Two parallel steel links push a breaker's main shaft round, and together they carry up to 3.6 kN in compression. Each is 5 mm thick and slender. I want them tied together at two points between their pins, so that they can't bow apart or inward.

The links' inner faces are 17 mm apart. At each tie point both links have a 4.5 mm hole, in line. An M4 screw enters from each side: one reaches 7 mm past the link's inner face, the other 8.5 mm. The two tie points are 23 mm apart, and a roller passes 15 mm from the centre of the nearer one.

Every operation shakes the joint. The breaker works indoors; 4,000 ties a year.

A tie must stop the links moving both apart and together, so it has to be a spacer and a nut in one. I make it a round post, exactly 17 mm long, with an M4 thread right through.

The screws enter by 7 and 8.5 mm, 15.5 mm in all, so their tips stay 1.5 mm apart and both can be drawn tight. Screws this short would shake loose in a plain thread, so both are set with threadlocker.

The diameter is 10 mm. Round a 4.5 mm hole that leaves a seat wide enough for a tight M4 screw, and it stays 10 mm clear of the roller. It is also a stock bar size, so the outside needs no turning.

The post is cut from S235 bar on a lathe: faced, drilled, tapped, chamfered 0.5 mm at both ends and parted off. The length is the one size that matters, because it sets the links parallel. Zinc plating protects it.

CAD program (build123d, mm):

```python
"""Link stay."""

from math import acos, sin, tan
from build123d import *

CRANK_T = 16
PLAY = 0.5


def outline(points):
    """A face through the corners (u, v), or (u, v, radius) where a corner is rounded."""
    marks = []
    for before, corner, after in zip(points[-1:] + points[:-1], points, points[1:] + points[:1]):
        here = Vector(corner[:2])
        if len(corner) < 3 or not corner[2]:
            marks.append([here])
            continue
        a, b = (Vector(before[:2]) - here).normalized(), (Vector(after[:2]) - here).normalized()
        half = acos(a.dot(b)) / 2
        run = corner[2] / tan(half)
        marks.append([here + a * run, here + (a + b).normalized() * corner[2] * (1 / sin(half) - 1), here + b * run])
    if sum(p[0] * q[1] - q[0] * p[1] for p, q in zip(points, points[1:] + points[:1])) < 0:
        marks = [m[::-1] for m in marks[::-1]]
    edges = []
    for mark, following in zip(marks, marks[1:] + marks[:1]):
        if len(mark) == 3:
            edges.append(Edge.make_three_point_arc(*mark))
        if (following[0] - mark[-1]).length > 1e-6:
            edges.append(Edge.make_line(mark[-1], following[0]))
    return Face(Wire(edges))


def turned(points, place=Location(), mode=Mode.ADD):
    """An outline in (radius, z), revolved."""
    add(place * Solid.revolve(Plane.XZ * outline(list(points)), 360, Axis.Z), mode=mode)


def stepped(start, *steps, bore=0, edge=0.5):
    """Outline of a shaft from z = start through steps (diameter, to z), chamfered at both ends."""
    points, z = [], start
    for d, end in steps:
        points, z = points + [(d / 2, z), (d / 2, end)], end
    (first, _), (last, _) = points[0], points[-1]
    if edge:
        points = [(first - edge, start), (first, start + edge), *points[1:-1], (last, z - edge), (last - edge, z)]
    return [(bore / 2, start), *points, (bore / 2, z)]


points = stepped(-CRANK_T / 2 - PLAY, (10, CRANK_T / 2 + PLAY), bore=4)

with BuildPart() as p:
    turned(points)

result = p.part
```
